- Control panel on the sloping tail of a tug robot, black, with no visible screws.
- Datum: on the floor of a recess in the plastic shell, midway across and 3.4 mm behind the floor's open back edge; y negative toward the tail's tip.
- The recess is 10 mm deep and 440 wide and runs from y = -3.4 to -142, with two 118 mm corner radii at the tip and a 1.5 mm fillet round its floor.
- Under the panel, the shell is open from x = -168 to 168, as far as y = -130.
- M4 x 12 screws come from below at x = ±188, y = -38 and -68, through 8 mm of shell and bracket.
- It carries one stop button (36 mm collar), two key switches and a charging socket (28 mm collars). All four fit standard 22 mm holes and have 16 mm of thread and 29 x 5 mm ring nuts.
- It also carries a 92 mm puck antenna with an M16 stud, 18 mm long.
- 150 a year, so no mould.

Routing suits 150 a year: the panel is cut from 10 mm black ABS sheet, which needs no paint. It is 437 mm wide with 116.5 mm corners, 1.5 mm inside the recess, so it clears the fillet and lies flat.

The full 10 mm stays only at the sides. There, four blind holes, 5 mm wide and 7 deep, take melted-in M4 inserts from below and leave 3 mm of unbroken face above them. Between x = ±170 the face is cut down to 6 mm, with 30° slopes at its edges. That leaves 10 mm of the buttons' thread below for a 5 mm nut.

The four 22.3 mm holes are grouped on one side, at least 34 mm apart, so the ring nuts clear each other by 5 mm. The antenna's 16.5 mm hole lies on the other side at x = -118, which keeps the puck on the lowered face.

The model, in OpenSCAD:

```openscad
// Tail fascia.

$fn = 96;

NOSE_L = 150;
FLOOR_R = 1.5;
RECESS = [220, 142, 118];  // half width, length, corner radius
FASCIA_T = 10;
FIELD_X = 170;
FIELD_DEPTH = 4;
FACET_ANGLE = 30;
FASCIA_BACK = 3.5;
INSERT_HOLE = [5, 7];  // diameter, depth
FASCIA_SCREWS = [for (x = [-188, 188], y = [-38, -68]) [x, y]];
BUTTON_HOLE = 22.3;  // IEC 60947-5-1, 22 mm
STOP_AT = [98, -98];
BUTTONS_AT = [[108, -58], [142, -58], [138, -96]];
ANTENNA_AT = [-118, -62];
ANTENNA_HOLE = 16.5;

FIELD_Z = FASCIA_T - FIELD_DEPTH;
ARC_STEPS = 90;  // per quarter turn of the large corners
eps = 0.01;

function arc(centre, r, from, to) =
    [for (i = [0:ARC_STEPS])
        let (a = from + (to - from) * i / ARC_STEPS)
        centre + r * [cos(a), sin(a)]];

module holes(d, starts, depth) {
    for (p = starts)
        translate([p[0], p[1], -eps])
            cylinder(d = d, h = depth + eps);
}

module plan(half, length, r, inset = 0, back = 0) {
    x = half - r;
    y = r - length;
    polygon(concat(
        [[inset - half, back], [half - inset, back]],
        arc([x, y], r - inset, 0, -90),
        arc([-x, y], r - inset, -90, -180)
    ));
}

module fascia_outline() {
    plan(RECESS[0], RECESS[1], RECESS[2], FLOOR_R, -FASCIA_BACK);
}

// The sunken field, with a sloping facet at each end.
module field() {
    top_x = FIELD_X + FIELD_DEPTH / tan(FACET_ANGLE);
    rotate([90, 0, 0])
        linear_extrude(NOSE_L)
            polygon([
                [-FIELD_X, FIELD_Z], [FIELD_X, FIELD_Z],
                [top_x, FASCIA_T], [top_x, FASCIA_T + eps],
                [-top_x, FASCIA_T + eps], [-top_x, FASCIA_T]
            ]);
}

module fascia() {
    difference() {
        linear_extrude(FASCIA_T) fascia_outline();
        field();
        holes(INSERT_HOLE[0], FASCIA_SCREWS, INSERT_HOLE[1]);
        holes(BUTTON_HOLE, concat([STOP_AT], BUTTONS_AT), FASCIA_T + eps);
    }
}

difference() {
    fascia();
    holes(ANTENNA_HOLE, [ANTENNA_AT], FASCIA_T + eps);
}
```
